- Joins a ball nut to the vertical slide of a stone engraving head. Datum: the screw's axis, at the seat of the nut's flange.
- The nut's body is 40 mm in diameter and hangs below the seat. Six M6 screws on a 51 circle hold its flange: one to each side, and four at 45 degrees to these. Its oil hole looks forward, 53 below the seat, and is fed by a push-in fitting with an M6 stud 5 long.
- The slide's flat back is 30 in front of the axis. The fixed carriage is 32 behind it.
- Guide blocks leave 51 mm to each side.
- A 12 mm proximity switch looks inward from the right, 20 behind the axis, with its face at 50. It needs metal within 4 mm.
- Buffers with M6 studs, above and below, must meet fixed ears 38 to each side and 18 behind the axis.
- Peak thrust 3600 N; 240 a year.

The part is a block that fills the gap it is given: 96 wide, 56 deep and 60 high, milled from 6061. Its front lies flat on the slide, and 6 mm remain to the carriage. With 48 to each side it clears the guide blocks by 3, and its right face passes the switch at 2 mm. So the block is its own switch flag.

The nut hangs through a 40 mm bore and seats its flange on top. Four M8 threads in the front face take the slide's screws, 34 to each side of the axis and so well outside the bore. At 10 kN each they hold 4 x 10 x 0.15 = 6 kN by friction, against 3.6 kN of thrust.

M6 threads on top and underneath, at 38 and 18, carry the buffers for both ends of travel. An M6 port in the front face takes the oil fitting and leads oil to the nut's own hole.

The model, in FreeCAD:

```python
"""Nut housing. About the ball screw's axis; the nut's flange seats on z = 0. Its buffers meet the supports, and its right side is the home switch's flag."""

import math
import FreeCAD as App
import Part
from FreeCAD import Vector

UP, DOWN, BACK = Vector(0, 0, 1), Vector(0, 0, -1), Vector(0, 1, 0)
SIDES = (-1, 1)
PITCH = {3: 0.5, 4: 0.7, 5: 0.8, 6: 1, 8: 1.25, 10: 1.5, 12: 1.75, 20: 2.5}
RAIL = {25: dict(w=23, h=22, waist=16.6, pitch=60, hole=7, head=11, sink=9, top=40, gap=5.5, wide=48, long=84, steel=58, holes=35, m=6, deep=8),
        30: dict(w=28, h=26, waist=20.5, pitch=80, hole=9, head=14, sink=12, top=45, gap=6, wide=60, long=97.4, steel=70, holes=40, m=8, deep=10)}
Z_RIB_H = 20
SLIDE_BACK = -Z_RIB_H - RAIL[25]["top"]
SCREW_Y = SLIDE_BACK / 2
NUT_D = 40
NUT_PCD = 51
NUT_Z = 513
NUT_ANGLES = (0, 45, 135, 180, 225, 315)
NUT_BOX, NUT_THREADS, NUT_BUFFERS = (96, 56, 60), {6: 15, 8: 16}, [(s * 38, 18) for s in SIDES]
NUT_BOLTS = [(s * 34, z) for s in SIDES for z in (465, 503)]
NUT_OIL_Z = 460


def ring_of(d, angles):
    return [(d / 2 * math.cos(math.radians(a)), d / 2 * math.sin(math.radians(a))) for a in angles]


def holes(shape, d, depth, points, way=DOWN):
    """Holes from the points along way; a thread that goes through is a hole of its major diameter."""
    for p in points:
        shape = shape.cut(Part.makeCylinder(d / 2, depth, Vector(*p), way))
    return shape


def tapped(shape, m, depth, points, way=DOWN):
    """Blind threads, with the tap drill's hole three pitches deeper."""
    shape = holes(shape, m, depth, points, way)
    return holes(shape, round(m - PITCH[m], 1), depth + 3 * PITCH[m], points, way)


def on_level(z, points):
    return [(x, y, z) for x, y in points]


wide, deep, high = NUT_BOX
front = SLIDE_BACK - SCREW_Y
housing = Part.makeBox(wide, deep, high, Vector(-wide / 2, front, -high))
housing = holes(housing, NUT_D, high, [(0, 0, 0)])
housing = tapped(housing, 6, NUT_THREADS[6], on_level(0, ring_of(NUT_PCD, NUT_ANGLES) + NUT_BUFFERS))
housing = tapped(housing, 6, NUT_THREADS[6], on_level(-high, NUT_BUFFERS), UP)
housing = tapped(housing, 8, NUT_THREADS[8], [(x, front, z - NUT_Z) for x, z in NUT_BOLTS], BACK)
housing = holes(housing, 6, -front, [(0, front, NUT_OIL_Z - NUT_Z)], BACK)  # oil port, M6 right through the wall

result = housing
Part.show(result)
```
